One rod lifts both wings of a small flapping bird. Its lower end runs on a steel crank pin of 1.2 mm diameter, between two faces 1.2 mm apart. Its upper end, 6 mm away, holds a steel cross pin, 1 mm in diameter and 7 mm long with a knurl at its middle. The cross pin must not turn or shift in the rod.

Take the middle of the rod's thickness as datum. The forks of the two wings slide on the cross pin, one on each side, with their inner faces 1.05 mm from the datum and their middles at 1.65 mm.

Normal force peaks at 10 N along the rod, 16 times a second. If someone holds one wing, that fork alone takes 6.7 N. Greased for life; 30,000 a year.

A held wing decides this piece. 6.7 N at 1.65 mm off centre is 11 N mm, which tries to tip the cross pin and bend the rod forward or back.

The eye is therefore longer than the rod is thick: 1.8 mm, leaving 0.15 mm to each fork. The tipping pin then presses the eye's edge with about 29 MPa. The shank can only be 0.9 mm thick between the crank pin's faces, so it gets its strength from a width of 2.3 mm: 11 / (2.3 × 0.9² / 6) = 35 MPa in bending, plus 3 MPa from the pull itself. Acetal carries both, and it runs well on the steel crank pin.

The lower bore is 1.26 mm, for 0.06 mm of play. The upper one is 0.99 mm, so the knurl bites and holds the cross pin. Both have about 0.8 mm of wall. The normal 10 N gives only 5 MPa in the shank.

The model, in build123d:

```python
"""Connecting rod. Its long eye holds the cross pin square, and its broad shank bears the tilt when the wings pull unequally.

The crank pin's axis is the Z axis, and z = 0 is the shank's rear face: the datum, the middle of the rod's thickness, lies at z = 0.45.
"""

from build123d import *

GRIP = 0.01
RUN = 0.06
PLAY = 0.15  # end play between faces
LEAD = 0.15  # lead-in of bores and pegs
WALL = 0.8  # round each bore
PIN_D = 1
ROD_L = 6
CRANK_PIN_D = 1.2
ROD_T = 0.9
EYE_L = 1.8  # the rod's eye on the cross pin: with one wing caught, 6.7 N and 11 N mm press its edge with 29 MPa
UP = (Align.CENTER, Align.CENTER, Align.MIN)


def peg(at, d, z0, z1, mode=Mode.ADD):
    """An upright round peg or hole from z0 to z1."""
    with Locations((*at, (z0 + z1) / 2)):
        Cylinder(d / 2, abs(z1 - z0), mode=mode)


def lead_in(at, d, z, way):
    """The chamfer at the mouth of a bore that opens upward (1) or downward (-1)."""
    with Locations(Plane((*at, z), z_dir=(0, 0, -way))):
        Cone(d / 2 + LEAD, d / 2, LEAD, align=UP, mode=Mode.SUBTRACT)


wide, eye = PIN_D + 2 * WALL, ((ROD_T - EYE_L) / 2, (ROD_T + EYE_L) / 2)
with BuildPart() as part:
    with BuildSketch():
        with Locations((0, ROD_L / 2)):
            Rectangle(wide - 2 * PLAY, ROD_L)
        Circle((CRANK_PIN_D + RUN) / 2 + WALL)
    extrude(amount=ROD_T)
    peg((0, ROD_L), wide, *eye)
    peg((0, 0), CRANK_PIN_D + RUN, 0, ROD_T, Mode.SUBTRACT)
    peg((0, ROD_L), PIN_D - GRIP, *eye, Mode.SUBTRACT)
    lead_in((0, ROD_L), PIN_D - GRIP, eye[1], 1)

result = part.part
```
